Design the insulator between the front of a stator stack and its coils. It also guides the wire while a needle winds it. Use the stack's end face as z = 0, z away from the stack.

The stack has a 34 mm bore and twelve teeth, 4 wide, at −15° + 30°k. The slots run from radius 17.8 to 25.8, with 2.4 mm mouths. Three holes of 1.2 lie at radius 26.6, at −15°, 105° and 225°. Film liners, 0.2 thick, line the slots and stand out to z = 2; they must not slide out.

Each coil has 42 turns of wire 0.62 over its enamel, and builds up 2.5 mm over the tooth end. The frame's bore round the ring is 55. The next metal part begins at z = 6.5.

The winding runs on 200 V at about 125 °C, and is potted in epoxy afterwards. We build 50,000 motors a year with one ring each.

The wire must lie on something smooth, insulating and stable at 125 °C, in a shape with sections under 1 mm thick. Injection-moulded PPS with 40% glass fibre gives that.

A plate 2.2 thick repeats the stack's slots, so the liners pass through it and end 0.2 below its top. Saddles 4.5 wide cross the 4 mm teeth and overhang the liners' ends, which traps them. Their edges are rounded to 0.55 for the wire.

The saddles are 2.8 high, so the coils reach 5.3. Guides at the bore rise to that height, and an outer wall rises to 5.6, still 0.9 short of the next part. Both are drafted by 0.6°.

Three 1.1 mm pegs locate the ring in the stack. Its 54.8 outside leaves only 0.1 a side in the frame. The gate therefore sits on a flat 0.6 deep, where a 0.5 mm stub stays inside the outline.

The model, in CadQuery:

```python
"""Front end ring."""

from math import cos, radians, sin, sqrt, tan
import cadquery as cq

CORE_DRAFT = 3
FINE_DRAFT = 0.6  # on mouldings, where a face guides or fits
GATE_FLAT = 0.6  # a round moulding that sits in a bore is gated on a flat, which keeps a stub of 0.5 inside its outline
FRONT_BORE = 55
TEETH = 12
HALF_PITCH = 180 / TEETH
TOOTH_ANGLES = [(2 * k - 1) * HALF_PITCH for k in range(TEETH)]  # a slot lies on +x
TOOTH_W = 4
SHOE_X = 17.8
YOKE_R = 25.8
SLOT_MOUTH = 2.4
SLOT_R = 0.4
PEG_R, PEG_HOLE, PEG_L, PEG_PLAY, PEG_ANGLES = 26.6, 1.2, 1.5, 0.1, TOOTH_ANGLES[::4]
LINER_T = 0.2
LINER_PLAY = 0.05
LINING = LINER_T + LINER_PLAY
COIL_IN = SHOE_X + LINING
COIL_OUT = YOKE_R - LINING
COIL_WINDOW = TOOTH_W + 2 * LINING
HEAD_BUILD = 2.5
END_BORE, END_PLATE, SADDLE_H, SADDLE_R, GUIDE_W, WALL_H = 34.3, 2.2, 2.8, 0.55, 6.9, 5.6
HEAD_H = SADDLE_H + HEAD_BUILD
FRONT_END_D = FRONT_BORE - 0.2
RIM_H = 7.2


def polar(r, angle):
    return r * cos(radians(angle)), r * sin(radians(angle))


def lean(height, angle):
    """How far a drafted wall moves over that height."""
    return height * tan(radians(angle))


def turned(point, angle):
    (x, y), c, s = point, cos(radians(angle)), sin(radians(angle))
    return x * c - y * s, x * s + y * c


def half_section(points):
    """A section of (r, z) points to revolve about z."""
    return cq.Workplane("XZ").polyline(points).close()


def slot_corners():
    """Corners of the slot about +x: under the shoe, at the yoke, and back on the other side."""
    y = TOOTH_W / 2
    side = [turned((x, y), -HALF_PITCH) for x in (SHOE_X, sqrt(YOKE_R ** 2 - y ** 2))]
    return [*side, *[(u, -v) for u, v in side[::-1]]]


def slotted_ring(outside, bore):
    corners = slot_corners()
    slot = (
        cq.Workplane("XY")
        .moveTo(*corners[2])
        .lineTo(*corners[3])
        .lineTo(SHOE_X / cos(radians(HALF_PITCH)), 0)
        .lineTo(*corners[0])
        .lineTo(*corners[1])
        .threePointArc((YOKE_R, 0), corners[2])
        .close()
        .extrude(END_PLATE)
        .edges("|Z")
        .filter(lambda e: abs(e.Center().y) > 1)
        .fillet(SLOT_R)
    )
    mouth = cq.Workplane("XY", origin=(SHOE_X, 0, 0)).box(4, SLOT_MOUTH, END_PLATE, centered=(True, True, False))
    slot = slot.union(mouth)
    ring = cq.Workplane("XY").circle(outside / 2).circle(bore / 2).extrude(END_PLATE)
    for k in range(TEETH):
        ring = ring.cut(slot.rotate((0, 0, 0), (0, 0, 1), 2 * k * HALF_PITCH))
    return ring


def end_ring(outside):
    """A plate with the stack's slots, which the liners enter. Saddles, guides and wall overhang the liners' ends, and keep them from sliding."""
    rise = lean(WALL_H - END_PLATE, FINE_DRAFT)
    saddle = (
        cq.Workplane("XY", origin=(SHOE_X, 0, END_PLATE))
        .box(YOKE_R - SHOE_X, COIL_WINDOW, SADDLE_H - END_PLATE, centered=(False, True, False))
        .edges("|X and >Z")
        .fillet(SADDLE_R)
    )
    y = GUIDE_W / 2
    x = sqrt((END_BORE / 2) ** 2 - y ** 2)
    guide = (
        cq.Workplane("XY", origin=(0, 0, END_PLATE))
        .moveTo(x, -y)
        .lineTo(COIL_IN, -y)
        .lineTo(COIL_IN, y)
        .lineTo(x, y)
        .threePointArc((END_BORE / 2, 0), (x, -y))
        .close()
        .extrude(HEAD_H - END_PLATE, taper=FINE_DRAFT)
    )
    tooth = saddle.union(guide)
    wall = half_section(
        [(COIL_OUT, END_PLATE), (outside / 2, END_PLATE), (outside / 2 - rise, WALL_H), (COIL_OUT + rise, WALL_H)]
    ).revolve(360, (0, 0, 0), (0, 1, 0))
    pegs = (
        cq.Workplane("XY")
        .pushPoints([polar(PEG_R, angle) for angle in PEG_ANGLES])
        .circle((PEG_HOLE - PEG_PLAY) / 2)
        .extrude(-PEG_L, taper=CORE_DRAFT)
    )
    ring = slotted_ring(outside, END_BORE).union(wall)
    for angle in TOOTH_ANGLES:
        ring = ring.union(tooth.rotate((0, 0, 0), (0, 0, 1), angle))
    return ring.union(pegs)


def gate_flat(outside):
    """Section of the flat on an end ring's -x side, drafted like the wall."""
    flat = GATE_FLAT - outside / 2
    return half_section([(-outside, 0), (flat, 0), (flat, END_PLATE), (flat + lean(RIM_H - END_PLATE, FINE_DRAFT), RIM_H), (-outside, RIM_H)])


result = end_ring(FRONT_END_D).cut(gate_flat(FRONT_END_D).extrude(FRONT_END_D / 2, both=True))
```
